A sleeve in a small air chuck forces three jaws onto a shaft. Positions run forward from the rear wall of the chuck's room, piston back, in mm.

- Guide: ground bore, 21 diameter, from 14 to 45. Behind it the room is 30.6 across.
- Piston: its shoulder stands at 0.5, with an M8 x 1 stud 6 long. It moves forward 7 and pushes with up to 176 N.
- Jaws: 4 thick, 120° apart, reaching from the room out past the bore. They grip between 29 and 50, and their feet close in to 5.2 radius. They need 2.8 of inward travel.
- Opening: a 3 mm pin through each jaw, 11 from the axis, at 3.5.
- A fixed stop, 13.8 diameter, stands inside from 20.5 to 45.
- A reloaded shaft must repeat within 0.02.
- Greased; five a year.

Seven millimetres of stroke must give 2.8 mm at the jaws, so the mouth is a cone of slope 0.4. It widens from 14 to 20 mm and presses on the jaws right above their grip, which keeps them from tipping.

Centring depends on the fit. The outside is ground to suit its own bore with 0.01 mm of play, guided over 28 mm. That play alone can add 0.01 mm of run-out, half of what is allowed. Outside and cone are ground at one holding, so they share an axis.

Three slots, 4.1 mm wide, let the jaws through. They stop 2.5 mm before the cone, which stays an unbroken ring. At the rear, three lugs carry the cross pins in 2.98 mm press holes, and the thread takes the piston.

The part is turned, milled and drilled soft. The sleeve is then case-hardened, since the jaws rub on it. Lugs and thread are masked first and stay soft: a hard lug, with only 1.5 mm round its hole, can crack when the pin is pressed in. Its weak spot is the lip, only 0.5 mm thick at the mouth: it hardens right through and must be checked for cracks.

CAD program (build123d, mm):

```python
"""Plunger. The closing sleeve, ground to suit its nose's bore. Its cone, true to its outside, presses the jaws in right over their pads. Its cross pins only open them. z points forward, and z = 0 lies 23 behind the rear wall of the chuck's room."""

from math import cos, radians, sin, tan
from build123d import *

UP = (0, 0, 1)
DOWN = (0, 0, -1)
ROD_THREAD = 8
TAPER = 0.4
JAW_ANGLES = (70, 190, 310)
JAW_SLOT_W = 4.1
PLUNGER_X, PLUNGER_PLAY, THROAT_D, MOUTH_D, SLOT_END, SLOT_FLOOR = (23.5, 66.5), 0.01, 14, 20, 56.5, 5.1
LUG_T, LUG_W, LUG_R, LUG_ROOT, PIN_R, CROSS_PIN_HOLE = 6, 11, 14, 10, 11, 2.98
NOSE_BORE = 21


def facing(point, way, across=None):
    """A place at the point, with its z along way and its x along across."""
    return Plane(origin=point, z_dir=way, x_dir=across).location


def polar(r, angle, z=0):
    return (r * cos(radians(angle)), r * sin(radians(angle)), z)


def half_section(profile):
    return Face(Wire.make_polygon([(r, 0, z) for r, z in profile]))


def turned(profile, mode=Mode.ADD):
    revolve(half_section(profile), Axis.Z, mode=mode)


def sunk(steps, face, points):
    """Cuts a round hole of (diameter, depth) steps into the face that looks along `face`."""
    cutter = Solid.revolve(half_section([(0, 0), *[(d / 2, -depth) for d, depth in steps], (0, -steps[-1][1])][:None if steps[-1][0] else -1]), 360, Axis.Z)
    add([cutter.moved(facing(p, face)) for p in points], mode=Mode.SUBTRACT)


def drill_point(d):
    return d / 2 / tan(radians(59))


def drilled(d, depth, face, points, blind=False):
    sunk([(d, 0), (d, depth), *([(0, depth + drill_point(d))] if blind else [])], face, points)


def groove(r, root, middle, width):
    """Four corners of a groove in a turned profile that rises along z."""
    return [(r, middle - width / 2), (root / 2, middle - width / 2), (root / 2, middle + width / 2), (r, middle + width / 2)]


HUB_END = PLUNGER_X[0] + LUG_T
PLUNGER_R, CONE_X, CROSS_PIN_X = (NOSE_BORE - PLUNGER_PLAY) / 2, PLUNGER_X[1] - (MOUTH_D - THROAT_D) / 2 / TAPER, PLUNGER_X[0] + LUG_T / 2
FORK_ANGLES, PLUNGER_RELIEF, HUB_FLOOR = [angle - JAW_ANGLES[0] for angle in JAW_ANGLES], (HUB_END + 0.75, NOSE_BORE - 0.6, 1.5), HUB_END + 0.5

with BuildPart() as plunger:
    with BuildSketch(Plane.XY.offset(PLUNGER_X[0])):
        with PolarLocations(LUG_R / 2, 3):
            Rectangle(LUG_R, LUG_W)
        fillet([v for v in vertices() if Vector(v.X, v.Y).length < LUG_R - 1], LUG_ROOT)
    extrude(amount=LUG_T)
    turned([(0, HUB_END), (PLUNGER_R, HUB_END), (PLUNGER_R, PLUNGER_X[1]), (MOUTH_D / 2, PLUNGER_X[1]), (THROAT_D / 2, CONE_X), (THROAT_D / 2, HUB_FLOOR), (0, HUB_FLOOR)])
    turned(groove(NOSE_BORE, PLUNGER_RELIEF[1], PLUNGER_RELIEF[0], PLUNGER_RELIEF[2]), Mode.SUBTRACT)
    drilled(ROD_THREAD, LUG_T + 1, DOWN, [(0, 0, PLUNGER_X[0])])
    for angle in FORK_ANGLES:
        side = Vector(polar(1, angle + 90))
        with BuildSketch(Plane(polar(SLOT_FLOOR, angle, SLOT_END / 2), x_dir=UP, z_dir=polar(1, angle))):
            SlotOverall(SLOT_END, JAW_SLOT_W)
        extrude(amount=LUG_R, mode=Mode.SUBTRACT)
        drilled(CROSS_PIN_HOLE, LUG_W, side, [Vector(polar(PIN_R, angle, CROSS_PIN_X)) + side * LUG_W / 2])

result = plunger.part
```
